- Two of these hold the load roller at the tip of a stacker's leg, one on each side.
- Datum: the leg's end face (x = 0, forward), the leg's centre line, and the floor (z = 0).
- Leg: steel bar 100 mm wide, from z = 25 to 80.
- Roller: 80 mm diameter, 70 wide, with a shim of about 3 mm at each side. Its fixed 20 mm axle lies at x = 50, z = 40.
- A vertical 5 × 40 spring pin locks the axle, 44 mm from the centre line. It must come out again for service.
- A cross bar joins the pair ahead of the roller, at x = 95 to 110, z = 58 to 78.
- A fork comes down over the leg. Keep within 55 mm of the centre line and below z = 84.
- Load: 3.75 kN on each, three times that at floor joints. Keep at least 15 mm off the floor.
- 1,200 a year.

Roller and shims take 76 mm of the leg's 100, which leaves 12 mm for each cheek if it stays flush with the leg. I cut it by laser from 12 mm S355 and weld it to the leg's end.

That joint is the section to check. It is 55 mm high, and the axle stands 50 mm ahead of it: 3,750 × 50 / 6,050 = 31 MPa, or 93 in a shock.

The lower edge lies at z = 22, with 8 mm of steel under the axle. Ahead of the axle it rises to 48 at the tip, so a step up to 25 mm high meets the roller before the cheek.

The axle's hole is reamed to 20 mm after welding, because the weld would pull a finished bore out of line. A 5 mm hole from below takes the pin. It goes on upwards through the top edge, so that a punch can drive the pin out.

CAD program (CadQuery, mm):

```python
"""Leg cheek, drawn lying flat: the leg's end is at x = -635 and forward is -x; y is the height above the floor, z the thickness."""

import cadquery as cq

LEG_Z = (25, 80)
LEG_X = -635
LEG_TIP = -745
LEG_CHEEK_T = 12
LOAD_X = -685
LOAD_D = 80
AXLE_D = 20

AXLE_Z = LOAD_D / 2
LEG_CHEEK_LOW = 22

cheek = (
    cq.Workplane("XY")
    .polyline([
        (LEG_X, LEG_Z[0]),
        (LEG_X, LEG_Z[1]),
        (LEG_TIP, LEG_Z[1]),
        (LEG_TIP, 48),
        (LOAD_X - 30, LEG_CHEEK_LOW),
        (LOAD_X + 25, LEG_CHEEK_LOW),
    ])
    .close()
    .extrude(LEG_CHEEK_T)
)
for x, y, radius in ((LEG_TIP, LEG_Z[1], 4), (LEG_TIP, 48, 20), (LOAD_X - 30, LEG_CHEEK_LOW, 30)):
    corner = cq.selectors.NearestToPointSelector((x, y, LEG_CHEEK_T / 2))
    cheek = cheek.edges("|Z").edges(corner).fillet(radius)

cheek = (
    cheek
    .faces(">Y").workplane(origin=(LOAD_X, LEG_Z[1], LEG_CHEEK_T / 2)).hole(5)
    .faces(">Z").workplane(origin=(LOAD_X, AXLE_Z, LEG_CHEEK_T)).hole(AXLE_D)
)

result = cheek
```
